A V-tailed aircraft has tail panels that push on by hand. This piece is the fuselage's half of the right-hand joint, glued over a foam stub. Measure along the chord from the control surface's hinge line, in the joint face, in mm.

1. The stub has a symmetric section, 10% thick, plus a wedge that leaves the trailing edge 3 thick, from 140 ahead to 42 behind.
2. The panel's 8 mm carbon tube slides through at 62 ahead, and its end, 44 inside the joint, lies in a socket of 8.2 bore in the fuselage. It carries the air load of about 15 N, which acts about 165 out.
3. The panel's frame has 4 mm pegs at 108 ahead, 3 above the chord line, and at 34 ahead, on it. On its underside, 85 ahead, is a catch 8 wide and 1.4 high, its shoulder 8 beyond the joint.
4. A servo box, 17.4 high, passes through the joint's frame from 25 ahead to 16.5 behind; its mouth is 1.2 short of the joint face.
5. The joint must release without tools. 1,000 a year.

The tube carries the bending from the air load. The socket locates the panel, stops it from sliding off and is the tube's outer bearing: its web takes about 15 x (165 + 44) / 44 = 71 N. On the 8 x 2 mm behind the hole's lead-in that is 4.5 MPa, about a tenth of the yield stress of conditioned PA6. That suits a light injection moulding in PA6, which also flexes well enough for a latch.

A 2.5 mm web covers the stub's end, and a 1.5 mm rim grips the stub over 5.5 mm, which makes the frame 8 mm deep. The tube's hole is 8.2 mm and the peg holes are 4.2 mm, all with a 0.5 mm lead-in so that the panel finds them. The raised front hole lets only a right-hand panel seat.

At the hinge line the section is about 11 mm thick, but the servo box is 17.4. The outline therefore swells into a collar round the box, with a wall of 1.8 mm and a drafted window.

The latch is a rocker on the underside. Its barb drops 0.8 mm behind the catch, and its tab extends 8 mm past the rim for a fingertip.

The model, in build123d:

```python
"""Right tail socket.

The finished piece has x aft from the hinge line, y down and z outboard. Its joint face is on z = 0 and its rim runs toward -z.
tail_frame draws it y up and rim toward +z. The first mirroring makes the left one of that, and the second makes this one.
"""

import functools
import math
from build123d import *

DRAFT, LEAST_DRAFT = 1, 0.011  # injection mouldings: degrees on rims, and mm a mm on ribs and latches
TRAILING_EDGE = 3  # the least that the foam fills
TAIL_SPAN = 360
TAIL_AHEAD, TAIL_BEHIND = 140, 42  # root chord on either side of the hinge
TAIL_TIP_AHEAD, TAIL_TIP_BEHIND = 66, 42
TAIL_THICK = 0.10
WEB, RIM = 2.5, 1.5  # walls of the joint frames
TAIL_FRAME = 8
GLUE = 0.05
LATCH_GAP, LATCH_TOP, LATCH_BITE, CATCH = 1.7, 3.5, 0.8, 1.4  # underside and top of the rocker above the rim; the barb's bite; height of the catch
PEG = (4, 0.2)
LEAD_IN = 0.5
TAIL_LATCH = (-85, 8, 8)
SLIDE_PLAY = 0.2
TAIL_TUBE_AT, TAIL_TUBE = -62, (8, 6, -44, 250)  # outside, bore, from, to
TAIL_PEGS = ((-108, 3), (-34, 0))  # the first lies off the chord, so that a tail seats on its own side only; the second steadies the hinge line
HINGE_GAP = 0.6
SERVO_BOX = (-25, 16.5, 8.7)  # ends along the chord, half height
STUD_ARM = 7
HORN_BOSS = (7, 12.2)
DRIVE_PIN = (4, 18)
DROOP, NOTCH_PLAY = 30, 0.4  # degrees at which the panel's frame stops the pin; room ahead of the pin


def between(a, b, t):
    return a + (b - a) * t


def spline(points, closed=False):
    return Edge.make_spline([Vector(p) for p in points], periodic=closed, parameters=list(range(len(points) + closed)))


def foil_line(s, thick, camber):
    """Camber and half thickness of a four-digit section at the share s of its chord."""
    rise = camber * ((0.8 * s - s * s) / 0.16 if s < 0.4 else (0.2 + 0.8 * s - s * s) / 0.36)
    return rise, 5 * thick * (0.2969 * math.sqrt(s) - 0.126 * s - 0.3516 * s ** 2 + 0.2843 * s ** 3 - 0.1036 * s ** 4)


def foil_points(lead, height, chord, thick, camber=0.0, incidence=0.0, grow=0.0, edge=TRAILING_EDGE):
    """(aft, up) from the upper trailing edge round the nose to the lower one, grown all round."""
    def point(turn):
        s = 1 - math.cos(turn / 2)
        rise, half = foil_line(s, thick, camber)
        return Vector(s * chord, rise * chord - math.copysign(half * chord + s * edge / 2, turn))
    points = []
    for k in range(-12, 13):
        turn = k * math.pi / 12
        along = (point(min(turn + 0.001, math.pi)) - point(max(turn - 0.001, -math.pi))).normalized()
        p = point(turn) + Vector(along.Y, -along.X) * grow + Vector(grow * (k / 12) ** 8, 0)
        p = p.rotate(Axis.Z, -incidence)
        points.append((lead + p.X, height + p.Y))
    return points


def foil_wire(points):
    return Wire([spline(points), Edge.make_line(points[-1], points[0])])


def foil_face(points):
    return Face(foil_wire(points))


def tail_station(span):
    """Leading edge (from the hinge) and chord of a tail panel."""
    t = max(span, 0) / TAIL_SPAN
    ahead = between(TAIL_AHEAD, TAIL_TIP_AHEAD, t)
    return -ahead, ahead + between(TAIL_BEHIND, TAIL_TIP_BEHIND, t)


def tail_section(span, grow=0.0, setback=0.0, share=1.0):
    """In the tail's own axes: x aft from the hinge, y through the thickness, z along the hinge."""
    lead, chord = tail_station(span)
    return foil_face([(a, b, span) for a, b in foil_points(lead + setback, 0, chord - setback, TAIL_THICK * share, grow=grow)])


HORN_ROOM = STUD_ARM + HORN_BOSS[0] / 2 + HINGE_GAP  # what the horn needs ahead of the hinge line


def slab(xs, ys, zs, corner=0.0, along=Axis.Z):
    """A block between three pairs of limits, with round corners about one axis."""
    block = Solid.make_box(*(abs(b - a) for a, b in (xs, ys, zs)), Plane((min(xs), min(ys), min(zs))))
    return block.fillet(corner, block.edges().filter_by(along)) if corner else block


def rod(start, way, d, length):
    return Solid.make_cylinder(d / 2, length, Plane(start, z_dir=way))


def both(half):
    return -half, half


def mid(pair):
    return sum(pair) / 2


def size(pair):
    return pair[1] - pair[0]


def tail_outline(z, grow):
    return tail_section(0, grow).moved(Pos(Z=z))


def frame_cup(outline, depth, flare=0.0, servo=None):
    """A web with a drafted rim that wraps the foam; servo: where a servo box passes through it."""
    spread = depth * math.tan(math.radians(DRAFT)) + flare
    with BuildPart() as cup:
        loft([outline(0, GLUE + RIM), outline(depth, GLUE + RIM + spread)], ruled=True)
        if servo is not None:
            add(servo * servo_collar(depth, RIM + 0.3))
            add(servo * servo_collar(depth), mode=Mode.SUBTRACT)
        loft([outline(z, GLUE + spread * z / depth) for z in (WEB, depth + 1)], ruled=True, mode=Mode.SUBTRACT)
    return cup.part


TAIL_CHORD = TAIL_AHEAD + TAIL_BEHIND
ON_TAIL_RIM = Pos(TAIL_LATCH[0], -TAIL_CHORD * TAIL_THICK / 2 - TRAILING_EDGE / 2 * (TAIL_AHEAD + TAIL_LATCH[0]) / TAIL_CHORD - GLUE - RIM) * Rot(Z=180)


def tapered(rows):
    """A bar along z through rectangles: z, half width, bottom, top."""
    return Solid.make_loft([Wire.make_polygon([(-half, low, z), (half, low, z), (half, high, z), (-half, high, z)]) for z, half, low, high in rows], ruled=True)


def latch_tunnel(depth, width, tab):
    """The room under a latch, from its barb to beyond its tab."""
    ends = (-depth - 0.15, depth + tab + 1)
    return tapered([(z, width / 2 + 0.3 + grow, -0.2 - grow, LATCH_GAP + grow) for z in ends for grow in [(z - ends[0]) * LEAST_DRAFT]])


def latch(depth, width, tab):
    """A rocker on two legs: its barb snaps behind the other frame's catch, and a press on its tab lifts it off."""
    tip, pivot = -depth - 3.5, depth - 0.7
    with BuildPart() as rocker:
        add(tapered([(z, width / 2 + 0.2 - less, CATCH - LATCH_BITE, LATCH_TOP - less) for z in (tip, pivot, depth + tab) for less in [abs(z - pivot) * LEAST_DRAFT]]))
        with BuildSketch(Plane.ZY):  # the barb's lead-in
            Polygon((tip - 1, LATCH_GAP + 0.4), (tip - 1, 0), (-depth - 0.8, 0), (-depth - 0.8, CATCH - LATCH_BITE), align=None)
        extrude(amount=width, both=True, mode=Mode.SUBTRACT)
        add(slab(both(width / 2 + 2), (-0.9, LATCH_TOP - 0.3), (depth - 3, depth)))  # legs
    return rocker.part


def catch(depth, width):
    """The ramp on a rim that a latch rides up and drops behind."""
    with BuildPart() as ramp:
        with BuildSketch(Plane.ZY):
            Polygon((0.5, -0.8), (depth, -0.5), (depth, CATCH), (depth - 1, CATCH - 0.02), align=None)
        extrude(amount=width / 2, both=True)
    return ramp.part


def fasten(frame, depth, latches, latching):
    """A frame with latches on its rim, or with the catches for them. latches: place, width and tab."""
    with BuildPart() as fitted:
        add(frame)
        add([place * (latch(depth, width, tab) if latching else catch(depth, width)) for place, width, tab in latches])
        if latching:
            add([place * latch_tunnel(depth, width, tab) for place, width, tab in latches], mode=Mode.SUBTRACT)
    return fitted.part


def surface_cuts(rim_end):
    """What a panel's frame leaves out for its control surface. The web ends in a fork, which stops the drive pin while the panel is off."""
    radius = DRIVE_PIN[0] / 2
    fork = slab((-STUD_ARM - radius - NOTCH_PLAY, 20), both(STUD_ARM * math.sin(math.radians(DROOP)) + radius), (-1, WEB + 1), radius)
    return [slab((-rim_end, 80), both(25), (WEB, 20)), slab((-2 * HINGE_GAP, 80), both(25), both(20)), fork]


def servo_collar(depth, wall=0.0):
    """The window in a frame that a servo box passes through, or the collar round it."""
    front, back, half = SERVO_BOX
    return Pos(mid((front, back))) * tapered([(z, size((front, back)) / 2 + 0.6 + grow, -half - 0.25 - grow, half + 0.25 + grow)
                                              for z in ((0, depth) if wall else (-1, depth + 1)) for grow in [wall + max(z, 0) * 2 * LEAST_DRAFT]])


def peg(at, length=WEB - 0.2):
    """Stands out of a joint face and keeps the two frames in line."""
    return Solid.make_cone(PEG[0] / 2, PEG[0] / 2 - length / 14, length, Plane((*at, 0), z_dir=(0, 0, -1)))


def web_hole(at, d):
    """Through a frame's web, with a lead-in at the joint face."""
    return [rod((*at, 0), (0, 0, 1), d, WEB), Solid.make_cone(d / 2 + LEAD_IN, d / 2, LEAD_IN, Plane((*at, 0)))]


def facing(frame, way):
    """A frame whose rim points along +z, or its mirror."""
    return frame if way > 0 else frame.mirror(Plane.XY)


@functools.cache
def tail_frame(inboard):
    """The frame on the fuselage's tail root, with a latch on its underside, or the panel's frame, with the catch for it."""
    with BuildPart() as frame:
        add(frame_cup(tail_outline, TAIL_FRAME, servo=Pos() if inboard else None))
        if inboard:
            for at in TAIL_PEGS:
                add(web_hole(at, sum(PEG)), mode=Mode.SUBTRACT)
        else:
            for cut in surface_cuts(HORN_ROOM):
                add(cut, mode=Mode.SUBTRACT)
            add([peg(at) for at in TAIL_PEGS])
        add(web_hole((TAIL_TUBE_AT, 0), TAIL_TUBE[0] + (SLIDE_PLAY if inboard else 2 * GLUE)), mode=Mode.SUBTRACT)
    return fasten(frame.part, TAIL_FRAME, [(ON_TAIL_RIM, *TAIL_LATCH[1:])], inboard)


def make_left_tail_socket():
    return facing(tail_frame(True), -1)


result = make_left_tail_socket().mirror(Plane.XZ)
```
